- Keeps two computer modules cool in the chest of a household robot.
- Heat: 25 W from each module, 50 W in all. The air in the room reaches 35 °C.
- Datum: the centre of the pair, on the modules' top faces. X is across the chest, Y is up.
- Each module's top is 70 mm in X and 45 in Y; their centres are at y = ±25. Heat-conducting glue on both tops holds the part.
- A 60 × 60 × 15 mm fan sits centrally on top and blows at the part. It is held by two M3 × 20 screws at (−25, −25) and (25, 25).
- The board underneath is 100 mm in X and 130 in Y. The chest cover is 50 mm above the modules.
- 12,000 pieces a year.

Two modules side by side cover 70 × 95 mm, so one sink of 72 × 100 spans both. All its fins run one way, which makes it a length sawn from a 6063-T6 extrusion, with only two holes to add.

The base is 4 mm thick and the whole sink 20, so with the fan it takes 35 of the 50 mm available. Eight fins, 16 mm high at a 10 mm pitch, leave channels of 6 to 8 mm, which are easy to extrude. The fan's opening is 56 mm across, so it blows only into the five channels between the thick fins at x = ±25. Their sides and floors come to about 0.020 m². At an assumed 50 W/m²K, 50 W raises them 50 / (50 × 0.020) = 50 K above the air, to 85 °C or more in the warmest room; that is still to be tested. If it is too hot for the modules, a further 2 mm fin at each of x = −10, 0 and 10 makes the area 0.029 m² and the rise about 35 K.

Six fins are 2 mm thick. The two at x = ±25 are 6 mm, because the fan's screws land there. An M3 thread 7.5 mm deep takes the 5 mm of screw that comes through the fan.

The part in FreeCAD (millimetres):

```python
"""Heat sink."""

import math
import FreeCAD as App
import Part
from FreeCAD import Vector

PITCH = {2: 0.4, 2.5: 0.45, 3: 0.5, 4: 0.7, 5: 0.8, 6: 1, 8: 1.25}  # ISO metric coarse
HEAT_SINK = (72, 100, 20, 4)
FAN_HOLES = 50


def tan(angle):
    return math.tan(math.radians(angle))


def core_d(d):
    return round(d - PITCH[d], 2)


def bored(at, along, d, depth, thread, point=118):
    """What a hole takes away. depth: of the full diameter. thread: how deep it is tapped. point: the drill's angle."""
    at, along = Vector(*at), Vector(*along)
    core = core_d(d) / 2
    tapped = Part.makeCylinder(d / 2, thread, at, along)
    drilled = Part.makeCylinder(core, depth, at, along)
    tip = Part.makeCone(core, 0, core / tan(point / 2), at + along * depth, along)
    return tapped.multiFuse([drilled, tip]).removeSplitter()


FAN_SCREWS = [(way * FAN_HOLES / 2, way * FAN_HOLES / 2) for way in (-1, 1)]


def heat_sink_section():
    width, _, tall, base = HEAT_SINK
    fins = [(y, 6 if abs(y) == FAN_HOLES / 2 else 2) for y in (-35, -25, -15, -5, 5, 15, 25, 35)]
    comb = [point for y, thick in fins for point in ((y - thick / 2, base), (y - thick / 2, tall), (y + thick / 2, tall), (y + thick / 2, base))]
    return [(width / 2, 0), (-width / 2, 0), *comb[1:-1]]


def heat_sink_holes():
    return [bored((x, y, HEAT_SINK[2]), (0, 0, -1), 3, 9.5, 7.5) for x, y in FAN_SCREWS]


points = [Vector(x, -HEAT_SINK[1] / 2, z) for x, z in heat_sink_section()]
section = Part.Face(Part.makePolygon(points + points[:1]))
sink = section.extrude(Vector(0, HEAT_SINK[1], 0))
for h in heat_sink_holes():
    sink = sink.cut(h)

result = sink.removeSplitter()
Part.show(result)
```
